- Joins a rigid feedthrough pin to a flexible furnace lead inside a vacuum chamber. Both must come apart with a screwdriver.
- Datum: the end face of a ceramic bead on the pin, against which this part rests.
- Pin: nickel-plated, 2.4 mm, standing 8.3 mm out of the bead.
- Lead: three twisted 0.8 mm tantalum strands, about 1.7 mm across, arriving from the opposite end in line with the pin.
- Screws: M2 × 3 mm, one for the pin and one for the lead, both driven from the same side.
- Current: up to 10.3 A, at up to 33 V.
- Room: adjacent pins' axes are 6.5 mm apart at the bead and spread from there. Bare live pieces need at least 0.5 mm between them. The part may be turned about its pin to suit.
- 1e-10 mbar, bake at 250 °C: no trapped gas, nothing that evaporates.
- 800 a year.

The difficulty is to fit a useful thread into a connector that stands beside three live ones. The barrel is only 5.3 mm across. With a central bore for the pin, the wall would be 1.4 mm, too little for an M2 screw. The 2.5 mm pin bore is therefore 0.6 mm off centre and the 1.9 mm lead bore 0.4 mm. This leaves 2.0 and 2.1 mm under the screws, a full thread diameter.

The pin bore is 9 mm deep, so the 8.3 mm pin does not touch its end. The lead bore runs on through the 17.5 mm length and lets gas escape. The screws sit 4.5 and 13 mm from the bead, one over each conductor. A 2.9 mm mouth gathers the three strands.

Beryllium copper conducts well and holds small threads. Brass would give off zinc in the bake. The barrel is turned, drilled and tapped in a jig, then gilded so that its contact faces do not oxidise.

The model, in OpenSCAD:

```openscad
// Barrel.

$fn = 96;
eps = 0.01;

barrel_d = 5.3;
barrel_l = 17.5;
barrel_edge = 0.3;
barrel_mouth_d = 2.9;
barrel_mouth_l = 1;

// off centre, for 1 d of thread
pin_bore = 2.5;
pin_bore_l = 9;
pin_bore_x = -0.6;
lead_bore = 1.9;
lead_bore_x = -0.4;

barrel_screws_at = [4.5, 13];
screw_d = 2;

module barrel_body() {
    r = barrel_d / 2;
    rotate_extrude()
        polygon([
            [0, 0],
            [r - barrel_edge, 0],
            [r, barrel_edge],
            [r, barrel_l - barrel_edge],
            [r - barrel_edge, barrel_l],
            [0, barrel_l]
        ]);
}

module barrel() {
    difference() {
        barrel_body();

        translate([lead_bore_x, 0, -eps])
            cylinder(d = lead_bore, h = barrel_l + 2 * eps);

        translate([pin_bore_x, 0, -eps])
            cylinder(d = pin_bore, h = pin_bore_l + eps);

        translate([0, 0, barrel_l - barrel_mouth_l])
            cylinder(d = barrel_mouth_d, h = barrel_mouth_l + eps);

        for (z = barrel_screws_at)
            translate([0, 0, z])
                rotate([0, 90, 0])
                    cylinder(d = screw_d, h = barrel_d);
    }
}

barrel();
```
